We need the coil for one stator tooth of a servo motor. There are twelve teeth at 30° pitch. X runs from the motor's axis along the tooth, and Y across it.

- Insulated tooth: 7.5 mm wide, 52 mm long over its end caps, corners of 1 mm radius. The core itself is 46 mm long.
- Winding space: X = 28.5 to 41.5. A connection carrier lies 8.2 mm beyond the core's end.
- Keep a free lane 2.4 mm wide between neighbours, for the tool that lays the wire.
- Wire ends leave at X 38, Y −5 and at X 29.5, Y 5. They reach 10.2 mm beyond the core.

Four coils in series form a phase at 3.5 A. Each must give at least 180 ampere-turns. The field induces 0.78 V a turn at 5,000 rpm, and a phase may reach 195 V. Class F, potted, 240,000 a year.

Current and voltage bracket the turns. 180 ampere-turns at 3.5 A need at least 52, and 195 V over four coils allows 62. I take 56 turns, which give 196 ampere-turns and about 175 V a phase. Enamelled copper of 0.8 mm carries 7 A/mm², which the potting makes bearable.

The coil is needle-wound on its tooth, and its section follows the wedge-shaped slot. The build is 1.8 mm next to the shoe, 3 mm at X = 30 and 5 mm from 37.4 to 40.3, then it drops to 0.9 mm at the slot bottom. This keeps the lane to the next coil at 2.4 mm or more, so the last turns can still be laid.

At the ends, 3 mm of cap and 5 mm of wire bring the heads 8 mm beyond the core, just under the carrier at 8.2. The two wire ends stand up straight at the given places, ready for soldering.

The model, in FreeCAD:

```python
"""Coil. Wound round the tooth along X; its two ends stand back through the carrier."""

import math

import FreeCAD as App
import Part
from FreeCAD import Vector

CORE_L = 46
TOOTH_W = 7
SLOT_R = 41.5
LINER_T = 0.25
LINER_PROUD = 2
SADDLE_R = 1
CHEEK_H = 8.2
COIL_BUILD = [(28.6, 1.8), (30, 3), (37.4, 5), (40.3, 5), (41.4, 0.9)]
TAIL_OUT = (38, -5)
TAIL_IN = (29.5, 5)
CARRIER_T = 2
WIRE = 0.8
SADDLE_H = LINER_PROUD + SADDLE_R


def rounded_rectangle(x, width, height, radius):
    """Wire across X at x, with its width along Y and its height along Z."""
    arcs = []
    for i, (y, z) in enumerate([(1, 1), (-1, 1), (-1, -1), (1, -1)]):
        centre = Vector(x, y * (width / 2 - radius), z * (height / 2 - radius))
        points = []
        for degrees in (90 * i, 90 * i + 45, 90 * i + 90):
            a = math.radians(degrees)
            points.append(centre + Vector(0, radius * math.cos(a), radius * math.sin(a)))
        arcs.append(Part.Arc(*points))
    edges = []
    for arc, following in zip(arcs, arcs[1:] + arcs[:1]):
        edges.append(arc.toShape())
        edges.append(Part.LineSegment(arc.EndPoint, following.StartPoint).toShape())
    return Part.Wire(edges)


eye, span = TOOTH_W + 2 * LINER_T, CORE_L + 2 * SADDLE_H
sections = [
    rounded_rectangle(r, eye + 2 * build, span + 2 * build, SADDLE_R + build)
    for r, build in COIL_BUILD
]
coil = Part.makeLoft(sections, True, True)
window = Part.Face(rounded_rectangle(0, eye, span, SADDLE_R))
coil = coil.cut(window.extrude(Vector(SLOT_R, 0, 0)))
tails = [
    Part.makeCylinder(WIRE / 2, CHEEK_H + CARRIER_T, Vector(x, y, CORE_L / 2))
    for x, y in (TAIL_OUT, TAIL_IN)
]
coil = coil.multiFuse(tails).removeSplitter()

result = coil
Part.show(result)
```
